Three covers of this hand go on each robot, 300 a year. Each hides a swinging suspension arm, and two of the three also take the blow when the suspension rocks to its end. Datum: y = 0 at the pivot, y along the arm, z from the ground, x = 0 in the arm's middle, +x toward the wheel.

- The arm is 32 mm wide. Its back is flat at z 152.5 from about y 98 to 121, and its end face at y 159.5 has an M4 thread at x 12, z 112.
- A 17 mm axle leaves toward +x at y 137.5, z 104. The turning hub begins at x 28.5.
- A connector on the axle's other end reaches x -24.7 and must not work loose.
- A fixed housing, of radius 33 about y 0, z 192 and 32 about y 26, z 148, must stay clear while the arm swings 15 degrees about the latter point.
- A 20 mm rubber stop strikes from above at x -11, y 117, with up to 500 N.

Stones, salt and water. It goes on from above; the wheel, with its axle and connector, then comes up from below.

Stones and a 500 N blow call for a tough plastic, and 300 a year of one shape pays for a small mould, so this is PA6-GF30, injection moulded. The shell is open below, with 2.5 mm walls and 0.75 degrees of draft, so it leaves the core straight and drops over the arm; only the pivot end and the screw's hole lie across that pull.

The axle's slot is open downward too, so that the axle can come up into it. It clears the axle by 1.5 mm, and its edges lean 3 degrees where steel shuts on steel.

The roof alone would flex under the stop. A 1.8 mm rib crosses it at y 116, about 5 mm deep, and reaches down to the arm's flat back. Over the 15 mm where the stop lies above the arm, the rib carries 500 / (15 x 1.8) = 19 MPa. It is thinner than the wall, to limit sink marks, and has rounded roots.

The inner wall passes just behind the connector and keeps it on. The pivot end is cut to the housing's outline plus 1.5 mm, both for the arm at rest and for the arm swung 15 degrees up. This edge is hollow: it lies at y 54 in the roof, at y 59.5 at z 148, and nearer the pivot again below. A straight pull would catch there by nearly 6 mm, so the mould needs a slide at this end, drawn toward the pivot. One screw in the end holds the cover; its hole is drilled after moulding.

The part in FreeCAD (millimetres):

```python
"""Arm cover."""

import FreeCAD as App
import Part
from FreeCAD import Vector
from math import radians, sin, sqrt, tan

COVER = 2.5
DRAFT = 0.75
SHUT_OFF = 3  # lean of the axle slot's edges, where steel shuts on steel
PITCH = 275
TYRE_D = 208
AXLE_Z = TYRE_D / 2
BEARING_BORE = 17
PIVOT_Y, PIVOT_Z = PITCH / 2, 192
HOUSING_R = 33
FLEX_U, FLEX_Z, LOBE_R = 26, 148, 32  # an arm swings about this point
ARM_X, ARM_END, ARM_LOW, ARM_KNEE, ARM_SCREW = (219, 274), 162.5, 88, (118, 160), (259, 112)
ARM_BACK = 152.5
ARM_RIB, RIB_DRAFT, COVER_CORNER = 1.8, 0.6, 1.5  # the rib in an arm cover, and the least radius between its walls
LEAF_X = 247
FRONT_FLEX = 15


def slope(degrees):
    return tan(radians(degrees))


def outline(x, *corners):
    """A closed face at x through corners (y, z) or (y, z, radius)."""
    points = [Vector(x, c[0], c[1]) for c in corners]
    bends = []
    for i, c in enumerate(corners):
        p = points[i]
        if len(c) > 2:
            r = c[2]
            back = (points[i - 1] - p).normalize()
            ahead = (points[(i + 1) % len(points)] - p).normalize()
            half = back.getAngle(ahead) / 2
            middle = p + (back + ahead).normalize() * (r / sin(half) - r)
            bends.append((p + back * (r / tan(half)), middle, p + ahead * (r / tan(half))))
        else:
            bends.append((p, None, p))
    edges = []
    for i, (start, middle, end) in enumerate(bends):
        edges.append(Part.LineSegment(bends[i - 1][2], start).toShape())
        if middle is not None:
            edges.append(Part.Arc(start, middle, end).toShape())
    return Part.Face(Part.Wire(edges))


def housing_outline(inset=0.0):
    """A rounded triangle about the pivot: round on top, with a lobe round each arm's pin."""
    low = FLEX_Z - PIVOT_Z
    pin = Vector(0, FLEX_U, low)
    reach = pin.Length
    lean = pin * ((HOUSING_R - LOBE_R) / reach**2)
    out = lean + Vector(0, -low, FLEX_U) * (sqrt(1 - lean.Length**2) / reach)
    top, lobe = HOUSING_R - inset, LOBE_R - inset
    a, b, c = out * top, pin + out * lobe, Vector(0, FLEX_U, low - lobe)
    flip = lambda p: Vector(0, -p.y, p.z)
    return Part.Face(Part.Wire([
        Part.Arc(flip(a), Vector(0, 0, top), a).toShape(),
        Part.LineSegment(a, b).toShape(),
        Part.Arc(b, Vector(0, FLEX_U + lobe, low), c).toShape(),
        Part.LineSegment(c, flip(c)).toShape(),
        Part.Arc(flip(c), Vector(0, -FLEX_U - lobe, low), flip(b)).toShape(),
        Part.LineSegment(flip(b), flip(a)).toShape(),
    ]))


def arm_outline(inset=0.0):
    (knee_u, knee_z), low = ARM_KNEE, ARM_LOW - 4 * inset
    end = lambda z: ARM_END - inset * 1.1 + (ARM_SCREW[1] - z) * slope(DRAFT)
    return outline(
        -40,
        (20, 182 - inset),
        (knee_u, knee_z - inset, 30 - inset),
        (end(136), 136 - inset * 0.5, 9 - inset),
        (end(low), low),
        (knee_u - 2, low, 20),
        (20, 122 - 4 * inset),
    )


def arm_hull(inset=0.0):
    """For an arm that reaches toward +y on the left; z = 0 is the ground."""
    (inner, outer), lean = (x - LEAF_X for x in ARM_X), 70 * slope(DRAFT)
    section = [
        Vector(inner + inset - lean, -200, 60),
        Vector(outer - inset + lean, -200, 60),
        Vector(outer - inset - lean, -200, 200),
        Vector(inner + inset + lean, -200, 200),
    ]
    sides = Part.Face(Part.makePolygon(section + section[:1])).extrude(Vector(0, 400, 0))
    hull = arm_outline(inset).extrude(Vector(80, 0, 0)).common(sides).removeSplitter()
    for side, r in ((-1, 8), (1, 3.5)):
        rim = []
        for e in hull.Edges:
            p = e.CenterOfMass
            if side * p.x > 20 and p.y > 21 and (p.z > 130 or p.y > ARM_END - 4):
                rim.append(e)
        hull = hull.makeFillet(max(r - inset, COVER_CORNER), rim)
    return hull


def arm_gap():
    """The cover swings clear of the pivot housing."""
    gap = housing_outline(-1.5)
    gap.translate(Vector(-40, 0, PIVOT_Z))
    gap.rotate(Vector(0, FLEX_U, FLEX_Z), Vector(1, 0, 0), -FRONT_FLEX)
    return gap.extrude(Vector(80, 0, 0))


def axle_slot():
    """It widens downward."""
    half, deep = BEARING_BORE / 2 + 1.5, 30
    wide, top = half + deep * slope(SHUT_OFF), AXLE_Z + half
    return outline(
        20,
        (PIVOT_Y + wide, top - deep),
        (PIVOT_Y + half, top, half - 0.5),
        (PIVOT_Y - half, top, half - 0.5),
        (PIVOT_Y - wide, top - deep),
    ).extrude(Vector(10, 0, 0))


def arm_hollow():
    """A rib with rounded roots crosses it under the knee, and takes the bump stop's load to the swing arm."""
    rib, half = ARM_KNEE[0] - 2, lambda z: ARM_RIB / 2 + (z - ARM_BACK) * slope(RIB_DRAFT)
    hull = arm_hull(COVER)
    wall = outline(
        -40,
        (rib + half(70), 70),
        (rib + half(170), 170),
        (rib - half(170), 170),
        (rib - half(70), 70),
    ).extrude(Vector(80, 0, 0))
    hollow = hull.cut(wall)
    roots = [
        e for e in hollow.Edges
        if e.CenterOfMass.z > ARM_LOW and all(abs(v.Y - rib) < ARM_RIB / 2 + 0.2 for v in e.Vertexes)
    ]
    hollow = hollow.makeFillet(COVER / 2, roots)
    below = hull.common(Part.makeBox(80, 10, ARM_BACK - 70, Vector(-40, rib - 5, 70)))
    return hollow.fuse(below).removeSplitter()


def arm_shell():
    cover = arm_hull().cut(arm_hollow())
    cover = cover.cut(arm_gap())
    return cover.cut(axle_slot()).removeSplitter()


def make_arm_cover():
    screw = Part.makeCylinder(
        4.5 / 2, 14, Vector(ARM_SCREW[0] - LEAF_X, ARM_END - 7, ARM_SCREW[1]), Vector(0, 1, 0)
    )
    return arm_shell().cut(screw)


result = make_arm_cover()
Part.show(result)
```
